In a small servo's gear train this wheel drives the pinion on which it is fixed. Heights start at the pinion's lower end.
- It is driven by 13 teeth of module 0.2, 25°, shift +0.45, at 5.1 mm centres, with a reduction of about 2.85. Those teeth stand from -0.15 to 1.1 mm.
- Other wheels turn below -0.15 mm and above 1.2 mm.
- The pinion enters from above with a toothed stub 1.05 mm long: 10 teeth, module 0.3, 25°, shift +0.35, each tooth thinned by 0.015 mm for backlash, turned down to 3.0 mm, roots at 2.46 mm. Above it the teeth are 3.69 mm across.
- The joint passes 0.15 N m at stall, both ways, without play.
- Yearly need: 3,000. It runs in grease.

A reduction of 2.85 from 13 teeth gives 37. Their plain centres would be 5.0 mm; a shift of +0.07, with the pinion's +0.45, brings them to 5.1 mm. The wheel is then 7.83 mm across.

Its face matches the stub, 1.05 mm, and keeps 0.15 mm from the wheels below and above. At stall the teeth carry 148 / 3.7 = 40 N.

Module 0.2 is finer than our finest hob, so the wheel is moulded in 16MnCr5 and case hardened. It is moulded with a round 2.5 mm hole, into which the toothed form is then broached.

That form is 0.01 mm tight on the stub's tips and flanks, which takes the torque on ten teeth. The round hole clears the stub's roots, so they don't fight the press fit. A 0.4 mm chamfer at the upper mouth makes room where the stub meets the full teeth.

The model, in build123d:

```python
"""Gear 3."""

import collections
import math
from build123d import *

LEAD_IN = 0.3
Mesh = collections.namedtuple("Mesh", "module pinion wheel angle pinion_shift wheel_shift face thinning centres")
MESHES = {
    1: Mesh(0.2, 9, 35, 20, 0.45, -0.45, 0.45, 0.02, 4.4),  # motor pinion to gear 1
    2: Mesh(0.2, 10, 41, 20, 0.5, -0.5, 0.55, 0.02, 5.1),  # gear 1 to gear 2
    3: Mesh(0.2, 13, 37, 25, 0.45, 0.07, 1.05, 0.02, 5.1),  # gear 2 to gear 3
    4: Mesh(0.3, 10, 24, 25, 0.35, -0.35, 1.75, 0.015, 5.1),  # pinion 3 to gear 4
    5: Mesh(0.3, 11, 29, 25, 0.5, -0.5, 3.05, 0.015, 6),  # pinion 4 to the output gear
}
STUB_D, STUB_PILOT = {3: 3, 4: 3.5}, {3: 2.5, 4: 2.9}  # turned-down teeth that key a pinion in its wheel
STUB_MOUTH = 0.4
TOOTH_PRESS = 0.01


def half_section(points):
    """A closed outline of (radius, z) points, to be revolved about Z."""
    with BuildSketch(Plane.XZ) as section:
        with BuildLine():
            Polyline(*points, close=True)
        make_face()
    return section.sketch


def mouth(d, z, way, size=LEAD_IN):
    """The half section of a lead-in chamfer on a bore that opens at z; way is 1 if it opens upward."""
    return half_section([(0, z), (d / 2 + size, z), (d / 2, z - way * size), (0, z - way * size)])


def tip_d(module, teeth, shift, addendum=1):
    return module * (teeth + 2 * shift + 2 * addendum)


def wheel_d(k):
    return tip_d(MESHES[k].module, MESHES[k].wheel, MESHES[k].wheel_shift)


def gear_sketch(mesh, teeth, shift, outside, thinner=0):
    """Involute teeth with round roots; one tooth is centred on +X."""
    alpha, pitch_r = math.radians(mesh.angle), mesh.module * teeth / 2
    base_r = pitch_r * math.cos(alpha)
    root_r, tip_r = pitch_r + mesh.module * (shift - 1.25), outside / 2
    start_r = max(base_r, root_r + 0.2 * mesh.module)
    width = mesh.module * (math.pi / 2 + 2 * shift * math.tan(alpha)) - mesh.thinning - thinner

    def involute(angle):
        return math.tan(angle) - angle

    def polar(r, angle):
        return r * math.cos(angle), r * math.sin(angle)

    radii = [start_r + (tip_r - start_r) * (i / 4) ** 1.5 for i in range(5)]
    flank = [(r, width / 2 / pitch_r + involute(alpha) - involute(math.acos(min(base_r / r, 1)))) for r in radii]
    step = 2 * math.pi / teeth
    with BuildSketch() as outline:
        with BuildLine():
            for at in (k * step for k in range(teeth)):
                rising = [polar(r, at - half) for r, half in flank]
                falling = [polar(r, at + half) for r, half in reversed(flank)]
                Spline(*rising)
                ThreePointArc(rising[-1], polar(tip_r, at), falling[0])
                Spline(*falling)
                ThreePointArc(falling[-1], polar(root_r, at + step / 2), polar(start_r, at + step - flank[0][1]))
        make_face()
    return outline.sketch


def wheel_sketch(k):
    """The driven wheel of a mesh."""
    return gear_sketch(MESHES[k], MESHES[k].wheel, MESHES[k].wheel_shift, wheel_d(k))


def stub_hole_sketch(k):
    """The toothed hole in wheel k, tight on the tips and flanks of its pinion's stub."""
    mesh = MESHES[k + 1]
    with BuildSketch() as outline:
        add(gear_sketch(mesh, mesh.pinion, mesh.pinion_shift, STUB_D[k] - TOOTH_PRESS, TOOTH_PRESS))
        Circle(STUB_PILOT[k] / 2)
    return outline.sketch


broached = True

with BuildPart() as gear:
    extrude(wheel_sketch(3), amount=MESHES[3].face)
    Hole(STUB_PILOT[3] / 2)
    revolve(mouth(STUB_PILOT[3], MESHES[3].face, 1, STUB_MOUTH), Axis.Z, mode=Mode.SUBTRACT)
    if broached:
        extrude(stub_hole_sketch(3), amount=MESHES[3].face, mode=Mode.SUBTRACT)

result = gear.part
```
